Each wheel arm of a pipe robot is pushed outward by two springs. This part passes their force to the arm. The datum is the arm's cross axle, 24.9 mm in diameter.

- Turns on that axle between two arm plates, which are 64 mm apart and reach 35 mm to each side of the axle. The arm tilts up to 9.5° against this part.
- Takes two compression springs 75 mm to each side, 45 mm outside and 21 mm inside. They seat 42 mm above the axle and push up with 3,130 N each at most.
- Slides on two 12 mm rods in the springs' centres, in bushes of 14 mm outside and 15 mm length.
- The rods' stop washers meet its top at 54 mm.
- At the other end of the stroke, a stop sleeve round each rod, 20 mm outside, meets it from below at 39 mm.
- Takes a lifting handle on two M5 screws, 34 mm to each side.
- Wet and dirty. Sixty a year.

The springs push up at the ends and the axle holds the middle down, so this is a short beam with a yoke under it. I mill it in one piece from 7075-T6.

The beam is 50 mm wide and 12 thick, with its underside 42 mm above the axle. At 9.5° of tilt the plates' edges reach 39.7 mm, so they pass below it. Round bosses, 20 mm across and 3 high, centre the springs, meet the stop sleeves and give the bushes their full 15 mm.

Bending is worst at the handle's threads: 3,130 N × 41 mm = 128 N m. On the 45 mm left there, that is 119 MPa, about a quarter of the alloy's yield. The rest is for repeated loading.

The yoke is 63.4 mm wide, with 0.3 mm of play at each plate. Beside the 25 mm axle bore its walls are 4 mm, and carry 6,260 N at 12 MPa. A 20 mm hole above the bore saves weight.

CAD program (FreeCAD, mm):

```python
"""Crossbar."""

import FreeCAD as App
import Part
from FreeCAD import Vector
from math import radians, tan

PLATE_IN = 32  # half the gap between the arm plates
BAR_L = 200
BAR_W = 50
SPRING_Y = 75
FIXTURE_Y = 34
CROSSBAR_Z = (42, 54)  # the beam's underside and top, above the axle
YOKE_BORE = (20, 27)  # lightens the crossbar: diameter, above the tie axle
SPRING_PILOT = (20, 3)  # diameter, length
ROD_D = 12
TIE_D = 25
COARSE = {3: 0.5, 4: 0.7, 5: 0.8, 6: 1, 8: 1.25, 10: 1.5, 12: 1.75, 16: 2}  # ISO 261 pitches


def tapped_hole(d, grip):
    """A blind thread for a screw that goes in by grip, with its run-out and the tap drill's point."""
    pitch = COARSE[d]
    core, thread = round(d - pitch + 0.001, 1) / 2, grip + 1.6 * pitch
    drilled = thread + 1.7 * pitch
    hole = Part.makeCylinder(d / 2, thread, Vector(0, 0, -thread))
    return hole.multiFuse([
        Part.makeCylinder(core, drilled - thread, Vector(0, 0, -drilled)),
        Part.makeCone(core, 0, core * tan(radians(31)), Vector(0, 0, -drilled), Vector(0, 0, -1)),
    ])


def across(x, z, d):
    """A hole that runs along Y through the yoke."""
    return Part.makeCylinder(d / 2, 2 * PLATE_IN, Vector(x, -PLATE_IN, z), Vector(0, 1, 0))


def bar_outline(z):
    r, y = BAR_W / 2, (BAR_L - BAR_W) / 2
    edges = [
        Part.LineSegment(Vector(r, -y, z), Vector(r, y, z)),
        Part.Arc(Vector(r, y, z), Vector(0, y + r, z), Vector(-r, y, z)),
        Part.LineSegment(Vector(-r, y, z), Vector(-r, -y, z)),
        Part.Arc(Vector(-r, -y, z), Vector(0, -y - r, z), Vector(r, -y, z)),
    ]
    return Part.Face(Part.Wire([e.toShape() for e in edges]))


SPRINGS = [(0, -SPRING_Y), (0, SPRING_Y)]

bar = bar_outline(CROSSBAR_Z[0]).extrude(Vector(0, 0, CROSSBAR_Z[1] - CROSSBAR_Z[0]))

yoke_x, yoke_y = TIE_D + 8, 2 * PLATE_IN - 0.6
yoke_bottom = -(TIE_D / 2 + 5)
yoke = Part.makeBox(yoke_x, yoke_y, CROSSBAR_Z[0] - yoke_bottom,
                    Vector(-yoke_x / 2, -yoke_y / 2, yoke_bottom))  # yoke between the plates

pilot_bottom = CROSSBAR_Z[0] - SPRING_PILOT[1]
pilots = [Part.makeCylinder(SPRING_PILOT[0] / 2, SPRING_PILOT[1], Vector(x, y, pilot_bottom)) for x, y in SPRINGS]
bar = bar.multiFuse([yoke] + pilots).removeSplitter()

holes = [across(0, 0, TIE_D), across(0, YOKE_BORE[1], YOKE_BORE[0])]
for x, y in SPRINGS:
    holes.append(Part.makeCylinder((ROD_D + 2) / 2, CROSSBAR_Z[1] - pilot_bottom + 2, Vector(x, y, pilot_bottom - 1)))
for y in (-FIXTURE_Y, FIXTURE_Y):
    holes.append(tapped_hole(5, 7).translated(Vector(0, y, CROSSBAR_Z[1])))  # for a lifting handle
for hole in holes:
    bar = bar.cut(hole)

result = bar
Part.show(result)
```
